A laboratory vacuum chamber is shut off from its pump by a ring that screws along a fixed polypropylene block. The hose stays still. Design the ring, for 1,000 units a year.

The block, measured outward from its shoulder:

- O-ring 13 x 1.5 mm, centred at 3.5, in a groove 13 mm in diameter; land beside it 15.4 mm.
- Inlet: a 2.5 mm cross hole at 7, open at both ends, where the block is 14 mm in diameter.
- 90° cone, from 14 mm diameter at 8.5 to 12.4 mm at 9.3.
- Outlet: a 2.5 mm cross hole at 11, also open at both ends, in a groove 10 mm in diameter from 9.3 to 12.45.
- O-ring 10 x 1.5 mm, centred at 14.3, in a groove 10 mm in diameter; land 12.4 mm.
- M12 x 1 thread from 17.6 to 23.5, where a 16 mm collar stops the ring.

What it must do:

- Shut on the cone; when open, pass at least the area of a 3 mm hole.
- Seal to the room at 68 kPa of vacuum in every position, and hold its setting.
- Turn by wet fingers. A gauge hangs 26 mm above the axis.
- Stand waste water, methanol, ethanol and acetonitrile at 5 to 40 °C.

The ring is a sleeve that joins or parts two cross holes, so nearly all its work is inside. I turn it from PVDF, which stands the waste. It is harder than the block's polypropylene, and unlike plastics are less apt to gall on thread and cone. Bores, cone and thread are cut in one chucking, so they share an axis.

Bores of 15.6 and 12.6 mm leave each O-ring 1.3 mm for its 1.5 mm cord. That 13% squeeze seals and gives the friction that holds a setting. The mouth opens to 16.6 mm to lead in the larger O-ring, and the 90° cone between the bores leads in the smaller.

Shut, the cone seats with the ring still 0.5 mm off the shoulder. The ring is 21.5 mm long, which leaves 1.5 mm to the collar, or 1.5 turns. Fully open, the narrowest gap is (15.6 - 14) / 2 = 0.8 mm, and π x 14.8 x 0.8 = 37 mm². The cross holes are tighter: each has two mouths, and 2 x π / 4 x 2.5² = 9.8 mm² against 7.1 needed.

The outside is 22 mm and knurled. I estimate 350 N mm to break it off its seat, which is 350 / 11 = 32 N at the rim.

CAD program (FreeCAD, mm):

```python
"""Valve ring, shut. z runs outward, and the block's shoulder is at z = 28."""

from math import radians, tan

import FreeCAD as App
import Part
from FreeCAD import Vector

EDGE = 0.5  # chamfer on turned and moulded ends
POINT = 118  # drill point
CONE_D = 14
CONE_Z = 36.5
GLAND_DEPTH = 1.3
REAR_ORING = 13
FRONT_ORING = 10
FRONT_LAND_END = 44
RING_D, RING_Z, RING_END = 22, 28.5, 50
RING_THREAD = 12


def section(*points):
    """Half section of a round piece, from (diameter, z) points."""
    corners = [Vector(d / 2, 0, z) for d, z in points]
    return Part.Face(Part.makePolygon(corners + corners[:1]))


def point_depth(d, angle=POINT):
    return d / 2 / tan(radians(angle / 2))


REAR_BORE, FRONT_BORE = REAR_ORING + 2 * GLAND_DEPTH, FRONT_ORING + 2 * GLAND_DEPTH
RING_THREAD_Z = FRONT_LAND_END + EDGE
GLAND_PROFILE = [(REAR_BORE + 2 * EDGE, RING_Z), (REAR_BORE, RING_Z + 1.5 * EDGE),
                 *[(d, CONE_Z + point_depth(CONE_D - d, 90)) for d in (REAR_BORE, FRONT_BORE)], (FRONT_BORE, RING_THREAD_Z)]

ring = section((RING_D, RING_Z), *GLAND_PROFILE, (RING_THREAD, RING_THREAD_Z), (RING_THREAD, RING_END), (RING_D, RING_END))
ring = ring.revolve(Vector(0, 0, 0), Vector(0, 0, 1), 360)
rims = [e for e in ring.Edges if isinstance(e.Curve, Part.Circle) and abs(e.Curve.Radius - RING_D / 2) < 1e-6]
ring = ring.makeChamfer(EDGE, rims)  # its knurl is drawn plain

result = ring
Part.show(result)
```
